Fingertips hold this small handle while they wind a music box at about two turns a second. It must spin on its pin so that the skin doesn't rub. Distances are from its inner end, towards the free end of the pin.

- The pin is steel wire, 2.5 mm thick.
- Behind the inner end, 0.1 mm away, the wire is pinched to 3.5 mm wide and 0.7 mm thick. The handle must bear on this without riding over it.
- After fitting, the wire's end is flared to 3.1 mm across and 0.6 mm thick, from 6.4 to 7 mm, to keep the handle on. Fingers must not touch the flare.
- Fingertips need at least 7 mm of length.
- The hand pushes with up to 2 N.
- It is handled often and seen first. 100,000 a year.

1. A plain sleeve is enough for 2 N. Brass C260 wire is cold formed in two blows, pierced and nickel plated, so there is almost no waste and no undercut.
2. The body is 4.5 mm across and 8.8 mm long.
3. The bore is 2.65 mm over a length of 6.3 mm, which leaves 0.15 mm on the wire for free spinning.
4. Beyond that it opens to 3.5 mm for the last 2.5 mm. The flare sits in this mouth, and its outer face lies 1.8 mm below the rim, away from the fingers. The step in the bore is what the flare holds.
5. A flange at the inner end, 6 mm across and 0.6 mm thick, covers the 3.5 mm pinch and keeps the fingertips off it.

The part in OpenSCAD (millimetres):

```openscad
// Grip.

$fn = 96;

GRIP_D = 4.5;
GRIP_L = 8.8;
FLANGE_D = 6;
FLANGE_T = 0.6;
GRIP_BORE = 2.65;
GRIP_MOUTH = 3.5;
GRIP_LAND = 6.3;

eps = 0.01;

module flange() {
    cylinder(d = FLANGE_D, h = FLANGE_T);
}

difference() {
    union() {
        cylinder(d = GRIP_D, h = GRIP_L);
        flange();
    }
    translate([0, 0, -eps])
        cylinder(d = GRIP_BORE, h = GRIP_L + 2 * eps);
    translate([0, 0, GRIP_LAND])
        cylinder(d = GRIP_MOUTH, h = GRIP_L - GRIP_LAND + eps);
}
```
